We wire the pump's terminal box through its open front, and then this panel closes it for good. The box is moulded in ABS V0. Datum: the middle of the opening's foot, on the panel's front face; y up, z into the box. The opening is 75 mm high, 73.4 mm wide at the foot and 74.7 mm at the top. Behind each side edge runs a groove that reaches 1.2 mm further out. It spans z = 2.8 to 4.7 mm at the foot and z = 2.2 to 5.4 mm at the top. Its front outer corner is rounded, to a radius of 0.3 mm at the foot and 1 mm at the top. The panel comes in from above, and the box's top then presses a foam gasket onto its upper edge. It carries an indicator lamp at y = 36, with an M10x1 thread 12 mm long, a 13 mm rim in front and a 5 mm nut behind. Terminals at 380 V lie inside and coolant splashes outside, so the closed joint must reach IP54. Quantity: 3,000 a year.

The panel must slide down two grooves and then seal against splashes. It is moulded in ABS V0: flame-retardant in front of live terminals, and the same plastic as the box, so ABS cement joins the two along the foot and both tongues.

A tongue along each side stands out 1.2 mm behind the box's front edge, so the panel cannot be pulled out forwards. The tongue is 1.5 mm thick at the foot and 2.8 mm at the top, and the panel widens from 73 to 74.3 mm. These tapers follow the grooves. The panel therefore goes in loosely and closes to about 0.2 mm on each face only at the end, so it does not scrape the cement off on the way down. The tongue's front outer edge has a 0.5 mm chamfer. A sharp edge would run 0.14 mm into the groove's 1 mm radius at the top; the chamfer clears it by 0.13 mm.

The plate is 3 mm thick. With the 5 mm nut and a 1 mm washer that uses 9 of the lamp's 12 mm of thread. The lamp's hole is 10.3 mm, which its 13 mm rim covers. The bare rim would let coolant creep past the thread to the terminals, so an NBR washer of 10 x 13 x 1 mm goes under it and seals on a band 1.35 mm wide round the hole.

CAD program (FreeCAD, mm):

```python
"""Front panel. Its face is z = 0, with y up the box and z out of it, opposite to the brief's z; the tongue on each side tapers like its groove."""

from math import radians, tan
import FreeCAD as App
import Part
from FreeCAD import Vector

DRAFT = 0.5
PLINTH_H = 24
BOX_H = 99
PANEL_W, PANEL_H, PANEL_T, TONGUE = 73, BOX_H - PLINTH_H, 3, (3, 4.5)
LAMP_Z = 60


def lean(height, angle=DRAFT):
    return abs(height) * tan(radians(angle))


profiles = []
for y in (0, PANEL_H):
    x, lip, back = PANEL_W / 2 + lean(y), lean(y) - TONGUE[0], -lean(y) - TONGUE[1]
    # the tongue's 0.5 chamfer clears the radius in the groove's corner
    half = [(x - 0.1, 0), (x, lip), (x + 0.7, lip), (x + 1.2, lip - 0.5), (x + 1.1, back), (x - 2, back), (x - 2.2, -PANEL_T)]
    outline = half + [(-u, v) for u, v in reversed(half)]
    points = [Vector(u, y, v) for u, v in outline]
    profiles.append(Part.makePolygon(points + points[:1]))
panel = Part.makeLoft(profiles, True, True)

# an NBR washer of 10 x 13 x 1 under the lamp's rim seals this hole
hole = Part.makeCylinder(10.3 / 2, PANEL_T + 2, Vector(0, LAMP_Z - PLINTH_H, -PANEL_T - 1))
panel = panel.cut(hole)

result = panel
Part.show(result)
```
